We need the robot's right rear corner cover, from the side door round to the tail hatch. Datum: x from the centreline, y forward from the door's middle, z from the ground.

- The door ends at y −640, its face running through (x, z) = (860, 1490), (1025, 1292), (1025, 692) and (835, 506). Roof and hatch end at x 818; the hatch's face runs through (y, z) = (−1713, 1528), (−1799, 1430) and (−1998, 815).
- Inside, a cable tray reaches out to x 942, and a safety radar at (x, y) = (900, −1860), z 498 to 574, looks back and outward through the cover. Below, the track runs back to y −746, up to z 360.
- Six brackets with M8 screws: y −980, −1230, −1480 at z 542; y −950, −1275, −1600 at z 1278.
- On the side: M18 sensor at (y, z) = (−1605, 840); 22 mm controls at (−1400, 1100) and (−1400, 1020).
- On the tail: an upright lamp, 370 × 44, sunk in, centred at x 900, z 1060, studs 280 apart; a 22 mm stop button 243 above it, an M18 sensor 228 below.

Stay within x 1250. Weather and washing. 30 a year; closed moulds are out.

Side, shoulder, tail and underside all slope differently, so the shape has to be formed rather than folded. ASA sheet drawn over a one-sided tool does it without a closed mould, and lets the radar see out, which metal wouldn't. The wall is 4 mm, weatherproof and coloured through.

The side flares from x 1025 at the door to about 1120 at the tail. That clears the cable tray and stays well inside the 1,250 limit. The underside is bevelled upward round the track's tail.

Edges are rounded to 32 mm so that the sheet doesn't thin too far, and the lamp sits in a 12 mm deep recess with sloped walls.

All holes are drilled in a jig: 18.5 mm for two sensors, 22.5 for three controls, two of 6.6 and one of 9 for the lamp. Washing water runs inward down the sloping underside and off its open edge at x 822; the two 10 mm holes in the underside lie higher and let out only what crosses them. Nuts for the six brackets are glued inside, which leaves the outer face free of screws.

CAD program (build123d, mm):

```python
"""Right rear cover."""

from functools import cache
from math import cos, radians, sin, tan
from build123d import *

X, Y, Z = Vector(1, 0, 0), Vector(0, 1, 0), Vector(0, 0, 1)
CLEAR = {3: 3.4, 4: 4.5, 5: 5.5, 6: 6.6, 8: 9, 10: 11, 12: 13.5, 14: 15.5, 16: 17.5, 20: 21}
WEDGE = 2  # roof and creases rise toward the tail
ROOF_Z = 1468
ROOF_X = 820
DOOR_X, DOOR_Y, SEAM, GAP = 1025, 640, 6, 2
COVER_Y = DOOR_Y + SEAM
DOOR_SECTION = [(ROOF_X + GAP, 0), (860, 0), (DOOR_X, -198), (DOOR_X, -798), (835, -984)]  # x, and height over the roof plane
HATCH_SECTION = [(-1713, 1528), (-1799, 1430), (-1998, 815), (-1975, 807.5)]
WALL = 4
ROUND = 32
RECESS = 12
RECESS_R = 14
TAIL_LAMP_AT, TAIL_STOP_V, TAIL_SENSOR_V = (900, 1060), 243, -228
TAIL_LAMP_STUDS = (-140, 140)
SENSOR_Z = 840
REAR_SENSOR_Y = -1605
STATION_Y = -1400
START_Z = 1100
KEY_Z = 1020
DRAIN_D, ARCH_DRAIN_AT, FLOOR_DRAIN_AT = 10, (-847, 531), (1000, -1723)  # two small holes in each rear cover's underside
SENSOR_HOLE, STOP_HOLE = 18.5, 22.5  # M18 sensors; IEC 60947 22 mm buttons


def frame_at(at, z=Z, x=None):
    return Location(Plane(Vector(at), x_dir=x, z_dir=z))


def point(place, *local):
    return Plane(place).from_local_coords(Vector(*local))


def roof_z(y, below=0):
    return ROOF_Z - y * tan(radians(WEDGE)) - below / cos(radians(WEDGE))


def facet(a, b, c, inside):
    """The plane through three points, facing away from inside."""
    a = Vector(a)
    normal = (Vector(b) - a).cross(Vector(c) - a).normalized()
    return Plane(a, z_dir=normal if normal.dot(Vector(inside) - a) < 0 else -normal)


def meet(p, q, r):
    """The corner of three planes."""
    a, b, c = p.z_dir, q.z_dir, r.z_dir
    return (b.cross(c) * a.dot(p.origin) + c.cross(a) * b.dot(q.origin) + a.cross(b) * c.dot(r.origin)) / a.dot(b.cross(c))


def on_facet(plane, x=None, y=None, z=None):
    """The place on a facet with two given coordinates: Z points out, X is level."""
    at = meet(plane, *(Plane(axis * v, z_dir=axis) for axis, v in ((X, x), (Y, y), (Z, z)) if v is not None))
    return frame_at(at, plane.z_dir, Z.cross(plane.z_dir))


def carve(solid, planes, inset=0):
    for plane in planes:
        solid = solid.split(plane.offset(-inset), Keep.BOTTOM)
    return solid


def space(x0, x1, y0=-2400, y1=1800, z0=-300, z1=1800):
    return Solid.make_box(x1 - x0, y1 - y0, z1 - z0, Plane((x0, y0, z0)))


def drill_at(d, places, depth):
    """Holes through a cover at places on its outer face."""
    add([Solid.make_cylinder(d / 2, depth + 2, Plane(point(p, 0, 0, 1), z_dir=-Plane(p).z_dir)) for p in places], mode=Mode.SUBTRACT)


def door_point(k, y):
    """Corner k of the door's section at y."""
    x, height = DOOR_SECTION[k]
    return Vector(x, y, roof_z(y, -height))


def door_facet(k):
    return facet(door_point(k, 0), door_point(k, 100), door_point(k + 1, 0), (0, 0, 900))


REAR_IN, REAR_APEX, REAR_TOP = (900, -1300, 900), (1042, -873, 1404), (1106, -1727, 1434)
REAR_SIDE = facet(door_point(2, -COVER_Y), door_point(3, -COVER_Y), (1122, -1920, 600), REAR_IN)
TAIL_FACET = facet((ROOF_X, *HATCH_SECTION[1]), (ROOF_X, *HATCH_SECTION[2]), REAR_TOP, REAR_IN)
REAR_FACETS = [REAR_SIDE, TAIL_FACET,
               facet(door_point(2, -COVER_Y), REAR_APEX, door_point(1, -COVER_Y), REAR_IN),
               facet(REAR_APEX, door_point(1, -COVER_Y), REAR_TOP, REAR_IN),
               facet((ROOF_X, -COVER_Y, roof_z(-COVER_Y)), (ROOF_X, *HATCH_SECTION[0]), (920, -COVER_Y, roof_z(-COVER_Y) - 5), REAR_IN),
               facet((ROOF_X, *HATCH_SECTION[0]), (ROOF_X, *HATCH_SECTION[1]), (1106, -1690, 1452), REAR_IN),
               facet((1120, -1920, 603), (1118, -1895, 900), (ROOF_X, -2012, 772), REAR_IN),
               facet((1120, -1920, 630), (1118, -1875, 585), (ROOF_X, -2024, 520), REAR_IN),
               facet((1055, -1030, 355), (1120, -1920, 600), (ROOF_X, -1000, 185), REAR_IN),
               facet((1051, -975, 370), (1058, -1080, 370), (ROOF_X, -1000, 200), REAR_IN)]
REAR_ARCH = [-door_facet(3), facet((1033, -735, 680), (1052, -1000, 360), (ROOF_X, -715, 475), (1000, -600, 200))]
TAIL_LAMP = on_facet(TAIL_FACET, x=TAIL_LAMP_AT[0], z=TAIL_LAMP_AT[1])
TAIL_LAMP = frame_at(point(TAIL_LAMP, 0, 0, -RECESS), TAIL_FACET.z_dir, X - TAIL_FACET.z_dir * TAIL_FACET.z_dir.X)


def pocket(place, walls):
    """The planes of a recess whose floor is the XY plane of place; each wall is (direction, distance, slope)."""
    floor = Plane(place)
    planes = [-floor]
    for turn, distance, slope in walls:
        out = floor.x_dir * cos(radians(turn)) + floor.y_dir * sin(radians(turn))
        planes.append(Plane(floor.origin + out * distance, z_dir=out * sin(radians(slope)) - floor.z_dir * cos(radians(slope))))
    return planes


def recessed(core, room, walls, depth):
    """The core with rounded edges and a lamp's recess, depth under the outer face; the recess's floor and rim are blended."""
    body = core.solid().offset_3d([], ROUND - depth, kind=Kind.ARC)
    hollow = carve(room, walls, RECESS_R).offset_3d([], RECESS_R + depth, kind=Kind.ARC)
    skin, both = (body - hollow).solid(), (body.shell(), hollow.shell())
    return skin.fillet(RECESS_R + WALL - depth, [edge for edge in skin.edges() if all(shell.distance_to(edge @ 0.5) < 0.01 for shell in both)])


TAIL_RECESS = pocket(TAIL_LAMP, [(0, 30, 10), (75, 275, 40), (180, 32, 45), (285, 255, 40)])
TAIL_STOP, TAIL_SENSOR = TAIL_LAMP * Pos(0, TAIL_STOP_V), TAIL_LAMP * Pos(-4, TAIL_SENSOR_V)
REAR_SENSOR = on_facet(REAR_SIDE, y=REAR_SENSOR_Y, z=SENSOR_Z)
START_BUTTON, KEY_SWITCH = (on_facet(REAR_SIDE, y=STATION_Y, z=z) for z in (START_Z, KEY_Z))
DRAINS = [on_facet(-REAR_ARCH[1], y=ARCH_DRAIN_AT[0], z=ARCH_DRAIN_AT[1]), on_facet(REAR_FACETS[8], *FLOOR_DRAIN_AT)]


@cache
def rear_skin(depth):
    """The solid inside the right rear cover's skin, depth under its outer face."""
    core = carve(space(600, 1400, y1=-400), REAR_FACETS, ROUND) - carve(space(500, 1500), REAR_ARCH, ROUND).offset_3d([], 2 * ROUND, kind=Kind.ARC)
    return recessed(core, space(780, 1250, y1=-1550), TAIL_RECESS, depth)


buttons = [TAIL_STOP, START_BUTTON, KEY_SWITCH]

with BuildPart() as part:
    add(rear_skin(0))
    add(space(ROOF_X + GAP, 1200, y1=-COVER_Y), mode=Mode.INTERSECT)
    add(rear_skin(WALL), mode=Mode.SUBTRACT)
    drill_at(SENSOR_HOLE, [REAR_SENSOR, TAIL_SENSOR], WALL)
    drill_at(STOP_HOLE, buttons, WALL)
    drill_at(CLEAR[6], [TAIL_LAMP * Pos(0, v) for v in TAIL_LAMP_STUDS], WALL)
    drill_at(CLEAR[8], [TAIL_LAMP], WALL)
    drill_at(DRAIN_D, DRAINS, WALL)

result = part.part
```
